- The upright pin on which a dozer blade swings, 29° each way.
- Depths are in mm below the top face of the upper lug. Upper lug: 0 to 19. Upper bush: 24.4 to 77.4. Grease space: 77.4 to 95.4. Lower bush: 95.4 to 148.4. Lower lug: 153.8 to 172.8.
- Lugs and bushes have 35 mm bores. The play should be 0.1 mm.
- A 4.76 mm steel tab lies on the upper lug, is held to it by an M8 screw and is welded round the pin's head, so that the pin neither turns nor lifts.
- Worst load: 45 kN at the upper lug, against the upper bush.
- Grease goes in from above, through an M10 × 1 nipple, and must reach the grease space.
- It drops in from above. Salt and grit.
- 200 a year.

Bending decides the steel. From the middle of the upper lug to the middle of the upper bush is 41 mm, so 45 kN makes 1.9 kN m. In a 34.9 mm pin that is about 450 MPa, more than S355 stands. I turn the pin from 42CrMo4 bar, bought tempered, and plate it against salt.

The head stands 3 mm above the tab, which gives the weld a corner to fill. This steel needs preheating for that weld. The lower end has a 1.5 mm chamfer to find the bores, and runs about 26 mm past the lower lug.

A 9 mm hole goes down from the head to just past a 4 mm cross hole, which opens about 79 mm below the lug's top, in the grease space. The 9 mm hole takes less than 1% off the pin's strength in bending. The cross hole lies square to the blade's thrust, away from the most stretched side of the pin. The top 8 mm takes the nipple's thread.

CAD program (CadQuery, mm):

```python
"""Kingpin. z = 0 is the tab's top face, 4.76 mm above the top face of the upper lug; z points up."""

import cadquery as cq

KING_D = 35
KING_L = 204
PIN_PLAY = 0.1
PIN_PROUD = 3
KING_NIPPLE = 10
NIPPLE_DEPTH, CROSS_D, WAY_PAST = 8, 4, 2.5  # grease ways
KING_CROSS = 84

d = KING_D
length = KING_L
cross = KING_CROSS
nipple = KING_NIPPLE

cross_way = (
    cq.Workplane("XZ", origin=(0, 0, -cross))
    .circle(CROSS_D / 2)
    .extrude(d / 2, both=True)
)

result = (
    cq.Workplane("XY", origin=(0, 0, -length))
    .circle((d - PIN_PLAY) / 2)
    .extrude(length + PIN_PROUD)
    .faces("<Z").edges().chamfer(1.5)
    .faces(">Z").edges().chamfer(0.5)
    .faces(">Z").workplane(origin=(0, 0, PIN_PROUD))
    .cboreHole(nipple - 1, nipple, NIPPLE_DEPTH, depth=PIN_PROUD + cross + WAY_PAST)
    .cut(cross_way)
)
```
